Inside a swinging frame a two-ball rotor tumbles at random, because a small magnet at the frame's foot pushes each ball away as it passes. This part holds that magnet on top of a wire stem.

Datum: the stem's upper end, z up.
- Stem: steel, Ø2, vertical, straight over its last 3 mm.
- Magnet: disc, 6 x 0.6 mm, facing up and lying square to the stem.
- The balls' lowest point passes at z = 3.8, straight above. Keep at least 2 mm clear, but hold the magnet within 3 mm of them.
- The only load is the magnets' light push.
- In plain view; 100,000 a year.

The height settles this part. The magnet's face may stand no higher than 1.8 above the stem's end, and the cup puts it at 1.2, which leaves 2.6 mm under the balls.

Those 1.2 mm are made up of a 0.6 floor and a pocket 0.6 deep, so the magnet lies flush with the rim. The stem's hole is blind: the floor stops the stem at the right depth and gives the magnet a flat seat. The hole is 2.15 wide and 3.0 deep, all of the straight length, with room for glue.

The cup is 9 mm across and 4.2 high. That leaves a 1.4 wall round the 6.2 pocket. The lower edge is rounded to 1 mm. It is moulded in gloss-black ABS in a multi-cavity tool. Both holes are short and lie along the draw, so plain pins form them.

The part in CadQuery (millimetres):

```python
"""Cup. Here z = 0 is its underside; the brief's datum, the stem's upper end, lies at z = 3."""

import cadquery as cq

GLUE = 0.15
PLAY = 0.2
WIRE_D = 2
CUP_D = 9
CUP_H = 4.2
CUP_R = 1
CUP_GRIP = 3
NUDGE_MAGNET = (6, 0.6)

cup = (
    cq.Workplane("XY")
    .circle(CUP_D / 2)
    .extrude(CUP_H)
    .faces("<Z")
    .edges()
    .fillet(CUP_R)
    .faces(">Z")
    .workplane()
    .hole(NUDGE_MAGNET[0] + PLAY, NUDGE_MAGNET[1])
)
stem = cq.Workplane("XY").circle((WIRE_D + GLUE) / 2).extrude(CUP_GRIP)
cup = cup.cut(stem)  # the stem's hole is blind

result = cup
```
